Toy rules demand that a child can't open the battery bay of this remote control by hand, and that the lid's screw can't get lost. Design the lid.

Datum: the middle of the opening at the outer skin; x along the handset toward the screw, z outward.
- Opening 72 × 31 mm, corners of 2 mm. Beyond the bay a ledge lies at z = -3.5.
- At x = -36 a window 10.4 mm wide leads under the 2 mm skin.
- At x = 31.8 a threaded M2.5 insert begins at z = -6.8.
- Screw: M2.5 × 8, head 5 × 2.1 mm, with the first 5 mm of shank waisted to 1.8 mm.
- Two AA cells lie below, their crowns at z = -1.85.
- Flush outside, no loose pieces, falls from 850 mm, 100,000 a year.

One screw is quick for a parent, so the other end hooks in. A tongue, 10 mm wide and 1.3 mm thick, reaches 2.1 mm under the skin with 0.1 mm of play. Its tip is chamfered so that the lid can enter aslant and swing shut.

The plate is 71.8 × 30.8 mm, 0.1 mm clear all round. At 1.5 mm thick it leaves 0.35 mm over the cells, which back it if it is pressed in.

At the screw a boss goes down to the ledge, so tightening doesn't bow the plate. A 5.4 mm well sinks the head 0.2 mm below the face. Its floor, 1.2 mm thick, is tapped M2.5. The screw is run through it once; after that the waist turns freely there and the thread can't fall back out. In the insert 3 mm of thread engages.

ABS takes knocks and needs no paint. Plate, boss and tongue leave a two-plate mould without side cores.

The part in FreeCAD (millimetres):

```python
"""Handset door."""

import math
import FreeCAD as App
import Part
from FreeCAD import Vector

WALL = 2.0
THIN = 1.5
DRAFT = 0.7
BIG_WELL = 5.4
CAPTIVE_D = 2.5
TONGUE = (10, 2.2, 1.3)
DIMPLE_H = 3.5
DOOR = (31, 72)
DOOR_SCREW_Y = 31.8


def tan(angle):
    return math.tan(math.radians(angle))


def slab(x0, x1, y0, y1, z0, z1):
    return Part.makeBox(x1 - x0, y1 - y0, z1 - z0, Vector(x0, y0, z0))


def post(x, y, d, tip, root, draft=DRAFT):
    """A boss, or the pin that cores a hole: d across at the tip."""
    base, way, h = Vector(x, y, tip), Vector(0, 0, root - tip), abs(root - tip)
    if draft:
        return Part.makeCone(d / 2, d / 2 + h * tan(draft), h, base, way)
    return Part.makeCylinder(d / 2, h, base, way)


def hole(x, y, d, z0, z1):
    return post(x, y, d, z0, z1, 0)


DOOR_SCREW_Z = 1.2 - DIMPLE_H


def door(length, width, x):
    """A flush lid that hooks in by its tongue. Its screw at x is run through the tapped web of its seat, and stays there by its waist."""
    end, under = 0.1 - length / 2, -WALL - 0.1
    side = width / 2 - 0.1
    lid = slab(end, -end, -side, side, -THIN, 0)
    corners = [e for e in lid.Edges if e.BoundBox.ZLength > THIN / 2]
    lid = lid.makeFillet(2 - 0.1, corners)
    lid = lid.multiFuse([
        post(x, 0, BIG_WELL + 1.8, -DIMPLE_H, -1),
        slab(end, end + THIN, -TONGUE[0] / 2, TONGUE[0] / 2, under - TONGUE[2], -THIN),
        slab(end - TONGUE[1], end, -TONGUE[0] / 2, TONGUE[0] / 2, under - TONGUE[2], under),
    ]).removeSplitter()
    # upper edge at the tip of the tongue
    tip = [e for e in lid.Edges
           if abs(e.CenterOfMass.x - (end - TONGUE[1])) < 1e-4 and abs(e.CenterOfMass.z - under) < 1e-4]
    lid = lid.makeChamfer(0.5, tip)
    lid = lid.cut(hole(x, 0, BIG_WELL, DOOR_SCREW_Z, 0))
    lid = lid.cut(hole(x, 0, CAPTIVE_D, -DIMPLE_H, 0))  # tapped M2.5
    return lid.removeSplitter()


result = door(*DOOR[::-1], DOOR_SCREW_Y)
Part.show(result)
```
